Needed: 20 a year, each to another child's scan, of the shell that ties a powered ankle brace to the right calf. Heights are from the ankle axis.

- Hinge: two flexible links, 11 mm wide and 4 mm thick, backs 34.2 mm to each side of the middle. Their upper eyes, 11 mm up, take M4 screws.
- Drive mount outside: four M3 screws, 14 mm apart across and 17 mm in height, centred 254 mm up, 3 mm to the left of the hinge's middle, and rising 5.5° forward. Inside they end in a rolled plate, 60 × 46 × 3 mm, radius 47.7 mm.
- Two straps, 40 × 1.5 mm, from 238 to 278 mm up, with sewn ends 2 mm thicker. A 1.5 mm liner covers plate and ends; nothing may press on the leg.
- The foot shell's heel rim, 51 mm behind the axis, swings 20 mm up. No skin may be nipped.
- Loads: 330 N along the calf at the mount each step, 700 N on the toes-up stop, 1,400 N in a stumble; 90 N forward at the cuff.

A scan for each child and no mould lead to printed PA12, tumbled and dyed.

Most of the wall is 3.5 mm. In a belt at the cuff it grows inward to about 7 mm and becomes a smooth cylinder of 47.7 mm radius. That gives room to sink the 3 mm plate and still leave about 4 mm of nylon under the screws' clamp, and it lets a plate of one radius fit.

Each strap lies in a groove within the wing and passes a tunnel 1.9 mm deep. Its sewn end is too thick to follow, so it anchors without hardware and pulls out backwards when worn.

The lower edge rises to the rear in a wedge, from 1 mm above the axis to about 28 mm, clear of the rising heel rim. A shallow bed inside that edge takes a soft foam tongue, which carries it about 9 mm lower behind the tendon. With the ankle level some 16 mm stay open there; the heel rim meets the foam only with the toes right down, but at 20° down, the end of the working stroke, just 1 mm or so is left. Skin that folds into the gap can be nipped between rim and foam, so as drawn this need is not met. A close padded sock must cover the tendon, and the foot must be moved by hand through its whole range before the drive runs; if skin still folds in, the tongue must be cut back until it stays free.

The model, in FreeCAD:

```python
"""Calf shell. x points to the toes, y to the left and z up from under the sole; the ankle axis lies at z = 62."""

import math
import FreeCAD as App
import Part
from FreeCAD import Vector

ANKLE = Vector(-4.5, -3, 62)  # midway between the flexures
HEEL_PIN = Vector(-76, 0, 65)
STRUT, LEAN = 248, 5.5  # the drive's length from its pin at the heel to its pivot behind the calf, with the ankle neutral, leaning back
PIVOT = HEEL_PIN + Vector(-math.sin(math.radians(LEAN)), 0, math.cos(math.radians(LEAN))) * STRUT
ACTUATOR = App.Placement(PIVOT, App.Rotation(Vector(0, 1, 0), -LEAN))  # origin on the drive's pivot behind the calf, z up the drive, x along the mount's four screws
CLEAR = {2: 2.4, 3: 3.4, 4: 4.5}
SINK = {3: 6.72, 4: 8.96}
INSERT_L, INSERT_ROOM = 4, 0.5  # heat-set brass inserts, and the room under them
ANKLE_INSERT_D, ANKLE_INSERT_HEAD = 5.6, (8, 0.8)  # the flexure's eye bears on this head, so the screw doesn't draw the insert out
PRINT_GAP = 0.2
CALF_WALL = 3.5
CUFF_CENTRE, CUFF_R, CUFF_Z = (-4.7, -1), 47.7, (289, 345)  # here the wall is 7 thick and smooth inside; calf plate and strap ends lie within it
CUFF_FLARE, CUFF_RUN_OUT = 5.5, (32, 17)  # below and above, its inside flares out into the plain wall
CALF_ROWS = [  # height, back, front, middle across, half width
    (50, -51, 33, -3, 33), (82, -47, 28, -3, 32.5), (114, -43.5, 25, -2.5, 32.5), (146, -43.5, 27, -2, 34),
    (178, -45.5, 31, -1.5, 37.5), (210, -49.5, 37, -1, 42), (242, -55.5, 42, -1, 47.5), (274, -59, 46, -1, 52),
    (306, -60, 50, -1, 54.5), (338, -59.5, 53, -1, 55), (370, -56.5, 55, -1, 55)]
CALF_TRIM = [  # x, z: over the cuff, round the wing and down the front edge
    (-66, 361.5), (-29, 359.5), (-12, 357), (4.5, 354), (16, 346.5), (20.5, 333), (20, 312), (18, 284), (14, 269.5), (5.5, 262), (-7.5, 255),
    (-14, 246), (-15.5, 231), (-13, 195), (-11.5, 158), (-11.5, 132), (-9, 117), (-2, 104), (5, 90), (7, 77), (7.5, 64.5)]
CALF_WEDGE = [(-4.5, 63), (-20, 73), (-37, 85), (-66, 99)]  # rigid lower edge, open to the rear for plantarflexion
TONGUE_AT, TONGUE_TILT = (-16.7, -3, 76), 6  # a foam tongue forms the last 9 mm of that edge, so that the closing wedge has one soft edge
TONGUE_R, TONGUE_T, TONGUE_ARC, TONGUE_H, TONGUE_DROP = 27.8, 2, 170, 25, 8  # it reaches so much lower at its ends than behind the tendon
BULGE_OUT = 40
BULGE_RISE = 1.5
BULGE_FLAT = 2
BULGE_FLANK, BULGE_BLEND = (9.5, 35.5), (14, 31)  # across from the flexure's middle, and out from the ankle's
FLEX_SEAT, FLEX_T, FLEX_W, FLEX_EYE = 34.2, 4, 11, 11  # size of the flexure
FLEX_WAIST, FLEX_WAIST_L, FLEX_WAIST_OUT = 9, 10, 3.3  # its waist lies in the gap, and its shoulders bear on a ledge in each shell
FLEX_HOLE, FLEX_HEAD_OUT = 5.2, 38.4  # the inner ankle's screws go in from outside, and their holes let the tools through to the outer ankle
STRAP_Z, STRAP_W, STRAP_T = 300, 40, 1.5  # the straps run in grooves in the wings
STRAP_CENTRE = (-8.2, -0.25)
STRAP_R = 52.2
STRAP_BACK = 101
KEEPER_FROM = 76
KEEPER_ARC = 13
FORK_SCREWS, FORK_SCREW_SUNK = (14, 17), 0.2
CALF_PLATE, CALF_PLATE_Z, CALF_PLATE_CORNER = (60, 46, 3), 316, 8  # the backing plate overlaps the drive mount all round, with 4 mm of wall between
FORWARD = Vector(1, 0, 0)
LEFT = Vector(0, 1, 0)
UP = Vector(0, 0, 1)


def line(start, end):
    return Part.LineSegment(start, end).toShape()


def spline(points, **options):
    curve = Part.BSplineCurve()
    curve.interpolate(points, **options)
    return curve.toShape()


def tangent_arc(start, end, tangent):
    """An arc that leaves its start along a unit tangent."""
    chord = end - start
    way = Vector(chord).normalize()
    bend = tangent + way
    middle = start + bend * (chord.Length / 2 / bend.dot(way))
    return Part.Arc(start, middle, end).toShape()


def turned(points, arc=360):
    """A solid of revolution about z through (radius, z) points."""
    outline = [Vector(r, 0, z) for r, z in points]
    return Part.Face(Part.makePolygon(outline + outline[:1])).revolve(Vector(), UP, arc)


def curved(radius, thickness, arc, height):
    """Part of a tube that stands on z = 0 and runs from the x axis so many degrees round; radius is its outer one."""
    inner = radius - thickness
    return turned([(inner, 0), (radius, 0), (radius, height), (inner, height)], arc)


def sunk_hole(d, clear, well, deep):
    """Room for a countersunk screw whose head's top lies on z = 0, with a well above it."""
    return turned([(0, deep), (well / 2, deep), (well / 2, (well - SINK[d]) / 2), (clear / 2, (clear - SINK[d]) / 2), (clear / 2, -deep), (0, -deep)])


def corners(size):
    return [(i * size[0] / 2, j * size[1] / 2) for i in (-1, 1) for j in (-1, 1)]


def skin(rings, wall=None):
    """A smooth solid through rings of points; with a wall for each point, the room inside it. The first and last rings stay flat."""
    guide = rings[len(rings) // 2]
    steps = [0.0]
    for a, b in zip(guide, guide[1:] + guide[:1]):
        steps.append(steps[-1] + (b - a).Length)
    wires = []
    for i, points in enumerate(rings):
        below, above = rings[max(i - 1, 0)], rings[min(i + 1, len(rings) - 1)]
        moved = []
        for k, point in enumerate(points):
            inward = (above[k] - below[k]).cross(points[(k + 1) % len(points)] - points[k - 1]).normalize()
            if i == 0 and point.z < 1:  # only for a shell with a sole, which this one lacks
                inward = Vector(0, 0, 1)
            elif i in (0, len(rings) - 1):
                inward = Vector(inward.x, inward.y, 0)
            moved.append(point + inward * wall(point, k) if wall else point)
        wires.append(Part.Wire([spline(moved, PeriodicFlag=True, Parameters=steps)]))
    return Part.makeLoft(wires, True, False, False, 8)


def calf_wall(point, rib):
    return CALF_WALL


def calf_form(wall=None):
    turns = [math.radians(30 * k) for k in range(12)]
    return skin([[Vector((back + front) / 2 + (front - back) / 2 * math.cos(t), y + half * math.sin(t), z) for t in turns] for z, back, front, y, half in CALF_ROWS], wall)


def ankle_bulges():
    """The ovals over the flexures: a crown that runs out into the wall by a hollow blend."""
    top, edge = Vector(0, BULGE_OUT, 0), Vector(BULGE_FLAT, BULGE_OUT, 0)
    flank_end, blend_end = Vector(*BULGE_FLANK, 0), Vector(*BULGE_BLEND, 0)
    crown = line(top, edge)
    flank = tangent_arc(edge, flank_end, FORWARD)
    blend = tangent_arc(flank_end, blend_end, flank.tangentAt(flank.LastParameter))
    run_out = blend_end + blend.tangentAt(blend.LastParameter) * 6
    rest = Part.makePolygon([blend_end, run_out, Vector(0, BULGE_OUT / 2, 0), top])
    half = Part.Face(Part.Wire([crown, flank, blend] + rest.Edges))

    dome = half.translated(Vector(0, 0, FLEX_EYE)).revolve(Vector(0, 0, FLEX_EYE), Vector(0, -1, 0), 180)
    bar = half.translated(Vector(0, 0, -FLEX_EYE)).extrude(Vector(0, 0, 2 * FLEX_EYE))
    bulge = bar.multiFuse([dome, bar.rotated(Vector(), LEFT, 180), dome.rotated(Vector(), LEFT, 180)]).removeSplitter()
    return [bulge.rotated(Vector(), UP, turn).translated(ANKLE + Vector(0, 0, BULGE_RISE)) for turn in (0, 180)]


def flexure_pockets(end):
    """Both pockets, and at their upper (1) or lower (-1) end a blind hole for an insert on the right, and a screw's hole on the left."""
    r = FLEX_W / 2 + PRINT_GAP
    slot = Part.Face(Part.Wire([
        line(Vector(r, FLEX_SEAT, -FLEX_EYE), Vector(r, FLEX_SEAT, FLEX_EYE)),
        Part.Arc(Vector(r, FLEX_SEAT, FLEX_EYE), Vector(0, FLEX_SEAT, FLEX_EYE + r), Vector(-r, FLEX_SEAT, FLEX_EYE)).toShape(),
        line(Vector(-r, FLEX_SEAT, FLEX_EYE), Vector(-r, FLEX_SEAT, -FLEX_EYE)),
        Part.Arc(Vector(-r, FLEX_SEAT, -FLEX_EYE), Vector(0, FLEX_SEAT, -FLEX_EYE - r), Vector(r, FLEX_SEAT, -FLEX_EYE)).toShape()]))
    width, height = FLEX_WAIST + 1, FLEX_WAIST_L + PRINT_GAP
    waist = Part.makeBox(width, FLEX_WAIST_OUT + 0.5, height, Vector(-width / 2, FLEX_SEAT, -height / 2))
    left = slot.extrude(Vector(0, -3 * FLEX_T, 0)).fuse(waist).translated(ANKLE)
    right = left.rotated(ANKLE, UP, 180)

    seat = ANKLE + Vector(0, -FLEX_SEAT, end * FLEX_EYE)
    blind_hole = Part.makeCylinder(ANKLE_INSERT_D / 2, INSERT_L + INSERT_ROOM, seat, Vector(0, -1, 0))
    head_room = Part.makeCylinder(ANKLE_INSERT_HEAD[0] / 2 + PRINT_GAP, ANKLE_INSERT_HEAD[1], seat, Vector(0, -1, 0))
    screw = App.Placement(ANKLE + Vector(0, FLEX_HEAD_OUT, end * FLEX_EYE), App.Rotation(UP, LEFT))
    screw_hole = sunk_hole(4, FLEX_HOLE, SINK[4], 5).transformed(screw.toMatrix())
    return left.multiFuse([right, blind_hole, head_room, screw_hole])


def cuff():
    """All that lies outside the cuff's smooth inside."""
    (low, high), flared = CUFF_Z, CUFF_R + CUFF_FLARE
    bottom, top = Vector(0, CUFF_R, low), Vector(0, CUFF_R, high)
    below_end, above_end = Vector(0, flared, low - CUFF_RUN_OUT[0]), Vector(0, flared, high + CUFF_RUN_OUT[1])
    below = tangent_arc(bottom, below_end, Vector(0, 0, -1))
    above = tangent_arc(top, above_end, UP)
    outside = Part.makePolygon([above_end, above_end + Vector(0, CUFF_R, 0), below_end + Vector(0, CUFF_R, 0), below_end])
    profile = Part.Face(Part.Wire([line(bottom, top), above] + outside.Edges + [below]))
    return profile.revolve(Vector(), UP, 360).translated(Vector(*CUFF_CENTRE, 0))


def strap_way(side, radius):
    """In one wing: the open groove in which the strap lies, its tunnel, and the pocket for its end."""
    deep, tunnel_end, end = 4 * STRAP_T, KEEPER_FROM + KEEPER_ARC, STRAP_BACK + 0.3
    way = curved(radius + PRINT_GAP, deep, end, STRAP_W + 1)
    keeper = curved(radius - STRAP_T - PRINT_GAP, deep, KEEPER_ARC, STRAP_W + 1)
    way = way.rotated(Vector(), UP, 0 if side > 0 else -end)
    keeper = keeper.rotated(Vector(), UP, KEEPER_FROM if side > 0 else -tunnel_end)
    return way.cut(keeper).translated(STRAP + Vector(0, 0, -0.5))


def calf_plate_arc():
    return math.degrees(CALF_PLATE[0] / CUFF_R)


def calf_plate_recess():
    """Its walls run straight forward, the way the plate comes in."""
    _, height, thickness = CALF_PLATE
    width = 2 * (CUFF_R + thickness) * math.sin(math.radians(calf_plate_arc() / 2))
    across, up = width + 2 * PRINT_GAP, height + 2 * PRINT_GAP
    block = Part.makeBox(2 * CUFF_R, across, up, Vector(-2 * CUFF_R, -across / 2, -up / 2))
    block = block.makeFillet(CALF_PLATE_CORNER - 1, [e for e in block.Edges if e.BoundBox.XLength > CUFF_R])
    recess = block.common(Part.makeCylinder(CUFF_R + thickness, 2 * height, Vector(0, 0, -height)))
    return recess.translated(Vector(*CUFF_CENTRE, CALF_PLATE_Z))


def fork_screw_heads():
    """Where each screw's head lies, just under the curved face of the calf plate."""
    heads, lean = [], math.radians(LEAN)
    for y, z in corners(FORK_SCREWS):
        start = ACTUATOR.multVec(Vector(0, y, z))
        face = CUFF_CENTRE[0] - math.sqrt(CUFF_R ** 2 - (y - CUFF_CENTRE[1]) ** 2)
        heads.append(ACTUATOR.multVec(Vector((face - start.x) / math.cos(lean) - FORK_SCREW_SUNK, y, z)))
    return heads


STRAP = Vector(*STRAP_CENTRE, STRAP_Z)
TONGUE = App.Placement(Vector(*TONGUE_AT), App.Rotation(LEFT, TONGUE_TILT) * App.Rotation(UP, 180 - TONGUE_ARC / 2))

bed = curved(TONGUE_R, 2 * TONGUE_T, TONGUE_ARC + 1, TONGUE_H + 2 * TONGUE_DROP + PRINT_GAP)
room = calf_form(calf_wall).cut(cuff())
shell = calf_form().multiFuse(ankle_bulges()).cut(room)

trim = [Vector(x, 0, z) for x, z in CALF_TRIM]
wedge = [Vector(x, 0, z) for x, z in CALF_WEDGE]
side_view = Part.Face(Part.Wire([spline(trim), line(trim[-1], wedge[0]), spline(wedge), line(wedge[-1], trim[0])]))
shell = shell.common(side_view.extrude(LEFT * 70).fuse(side_view.extrude(LEFT * -70)))

shell = shell.cut(strap_way(-1, STRAP_R)).cut(strap_way(1, STRAP_R - STRAP_T))
shell = shell.cut(flexure_pockets(1))
bed_place = TONGUE * App.Placement(Vector(0, 0, -2 * TONGUE_DROP), App.Rotation(UP, -0.5))
shell = shell.cut(bed.transformed(bed_place.toMatrix()))
shell = shell.cut(calf_plate_recess())
for head in fork_screw_heads():
    shell = shell.cut(Part.makeCylinder(CLEAR[3] / 2, 12, head, ACTUATOR.Rotation.multVec(FORWARD * -1)))

result = shell
Part.show(result)
```
